Four struts fold down from one node of a space truss, and this part makes them keep the same angle. It slides on the node's 5.9 mm post, whose axis is the datum; the pins' plane is height zero. The struts lie at 0, 60, 120 and 180° in slots 6 mm wide, on pins 19 mm out. Behind each pin a heel ends in a round nose, 4 mm across. Its centre is 15 mm out and 4 mm below the pins when the strut is level, 13.3 mm out at mid-swing, and 15 mm out and 4 mm above when folded. The strut's eye comes within 16 mm of the axis. The cup round the post is 15.2 mm across, and its ceiling is 7.7 mm up. The post ends 8.5 mm below the pins, with a 0.4 mm chamfer. If one strut drags, expect 8 N at its heel. The pivots are greased. Twelve a year.

A round flange would not fit a 15.2 mm cup, so the slider is a star: a 9 mm hub with four arms, 5.6 mm wide, that run in the strut slots. They reach 15.2 mm from the axis, which still covers the nose's centre at both ends and stays 0.8 mm off the eye.

Each arm has a groove 4.06 mm high for the 4 mm nose. Its floor is 11 mm out; at mid-swing the nose comes to 11.3 mm, so it never bottoms. The lip above the groove is 1.5 mm thick, and the slider's top stops 0.17 mm short of the ceiling.

Jamming is the risk, as a load 15 mm out tips the slider. The 6 mm bore is 8 mm long, but with the struts level the post's chamfer leaves only 7.6 mm of it guided, so it slides as long as friction stays below 7.6/(2 × 15) = 0.25. Grease on anodised faces should manage that; a test must show it. I mill it from 7075 in one piece.

The part in CadQuery (millimetres):

```python
"""Rim slider. Keeps the four struts of a rim node in step: an arm in each fork has a groove for the heel. z = 0 is its top."""

import math
import cadquery as cq

NOTCH_R = 1.6
FLANGE_T = 1.5
GROOVE_W = 4.06
SLIDER_D = 30.4
RIM_SLIDER_L, RIM_SLIDER_HUB, RIM_SLIDER_ARM, RIM_SLIDER_BORE, RIM_GROOVE_D = 8, 9, 5.6, 6, 22  # in the four-way nodes


def node_arms(ways):
    return [60 * k for k in range(ways)]


slider = cq.Workplane("XY").circle(RIM_SLIDER_HUB / 2).extrude(-RIM_SLIDER_L)
for angle in node_arms(4):
    arm = (
        cq.Workplane("XY")
        .transformed(rotate=(0, 0, angle))
        .center(SLIDER_D / 2, 0)
        .rect(SLIDER_D, RIM_SLIDER_ARM)
        .extrude(-RIM_SLIDER_L)
    )
    slider = slider.union(arm)

slider = (
    slider.edges("|Z")
    .filter(lambda e: math.hypot(e.Center().x, e.Center().y) < RIM_SLIDER_HUB and abs(e.Center().y) > 1)
    .fillet(NOTCH_R)
)

outline = (
    cq.Workplane("XY")
    .circle(SLIDER_D / 2)
    .circle(RIM_SLIDER_BORE / 2)
    .extrude(-RIM_SLIDER_L)
)
groove = (
    cq.Workplane("XY")
    .workplane(offset=-FLANGE_T)
    .circle(SLIDER_D)
    .circle(RIM_GROOVE_D / 2)
    .extrude(-GROOVE_W)
)

result = slider.intersect(outline).cut(groove)
```
